Spatter and dust must stay out of the gap between a robot's collision mount and its welding torch. Please design the cover.

Datum: the front shoulder of the mount, on the torch's axis.
- Mount: a nose of 66 mm diameter, from 0 to 6 mm
- Torch, from behind: a 33 mm tube up to 14 mm, a union nut of 31 mm from 27 to 48 mm, then an insulating sleeve of 22 mm from 54 mm on

In a knock the torch moves 6 mm toward the mount or tilts by 5.5°, and the cover must not hold it back. The fitter has to reach the nut with a spanner without removing the torch. The nut is live at up to 80 V, so the cover also insulates. It sits near hot metal and is hit by spatter. 300 a year, plus spares.

It must bend easily, insulate and stand heat. Silicone does all three and is pressed in a simple mould.

The shape is a row of five steps that narrow from 76 mm to 30 mm outside over a length of 67 mm. A straight cone would be stiff in compression. The steps can fold into each other when the torch moves back 6 mm.

Both ends hold by stretch alone. The wide lip has a 62 mm bore on the 66 mm nose. The narrow end has a 20.7 mm bore and covers 13 mm of the 22 mm sleeve. That is 0.94 of the sleeve, as at the wide lip, and stretches by 1.3 mm, or 6 %. A bore of 21.6 mm would be too slack: it would stretch by only 0.4 mm, or 2 %, and the tolerances of moulded boot and sleeve can use that up and let dust in. The fitter pulls the wide lip off the nose and rolls the boot forward to reach the nut.

Between the ends the walls are about 4 mm thick. The room over the front of the nut is 32 mm wide, so the boot just clears it. The bores narrow in one direction, and the soft part strips off the core.

CAD program (CadQuery, mm):

```python
"""Torch boot."""

import cadquery as cq

STRETCH = 0.94  # the bore of each end, of what it grips

SHELL_NOSE = (66, 6)
BOOT_STEPS, BOOT_WALL = [(38, 12), (32, 24), (26, 37), (20, 52), (15, 67)], 3  # radius, height
SLEEVE_D = 22


def boot_profile():
    """The boot's outside and inside, from the shell's nose over the neck's nut to its sleeve."""
    outer, inner, low = [], [], 0
    rooms = [round(STRETCH * SHELL_NOSE[0] / 2), *[r - BOOT_WALL - 1 for r, _ in BOOT_STEPS[1:-1]], round(STRETCH * SLEEVE_D, 1) / 2]
    for (r, high), room in zip(BOOT_STEPS, rooms):
        outer += [(r, low), (r - 0.5, high - 3), (r - 2, high)]
        inner += [(room, max(low - BOOT_WALL, 0)), (room, high - BOOT_WALL * (room != rooms[-1]))]
        low = high
    return outer, inner


outer, inner = boot_profile()
result = (
    cq.Workplane("XZ")
    .polyline(outer + inner[::-1])
    .close()
    .revolve(360, (0, 0, 0), (0, 1, 0))
)
```
